Room air cools a disk drive by flowing through four metal tubes that start at its front wall. Keep lint and coarse dust out of them.

- The tube mouths are flush with the wall: 27 mm bore, 30 mm outside, centred 18 mm left and right and 19.5 mm above and below a common datum.
- The moulded front panel leaves 9.5 mm of depth before the wall. Air enters through slots in it, partly from the side.
- A removable cover begins 43 mm left of the datum, and must stay free. Screw heads begin 51 mm above it.
- Flow is about 11 litres a second in all, drawn by a low-pressure fan, so resistance must be small.
- Room air at 10 to 40 °C. The part can be vacuumed from the front once the panel is off.
- 3,000 a year.

A fan of this kind gives little pressure, so the filter must be open and larger than the tubes. I use open-cell foam with about 20 pores to the inch, which stops lint and lets air through in every direction.

One rectangle covers all four mouths. They reach 33 mm sideways and 34.5 mm up and down from the datum; at 76 x 78 mm the foam overlaps them by 5 and 4.5 mm, enough for a line of glue on the wall. It ends 5 mm short of the removable cover. Its face is 5,900 mm² against 2,300 mm² of bore, so air can enter it at about 1.9 m/s. The foam lies flat on the wall, though, so the air gathers to 4.8 m/s at the mouths.

It is 6 mm thick. That leaves 3.5 mm in front of it for air that comes from the side. The shape is a plain die-cut slab with 3 mm corners. Glued on, it has to be cleaned in place, which is the price of having no holder.

CAD program (CadQuery, mm):

```python
"""Prefilter."""

import cadquery as cq

PREFILTER_SIZE = (76, 78, 6)

result = (
    cq.Workplane("XY")
    .box(*PREFILTER_SIZE, centered=(True, True, False))
    .edges("|Z")
    .fillet(3)
)
```
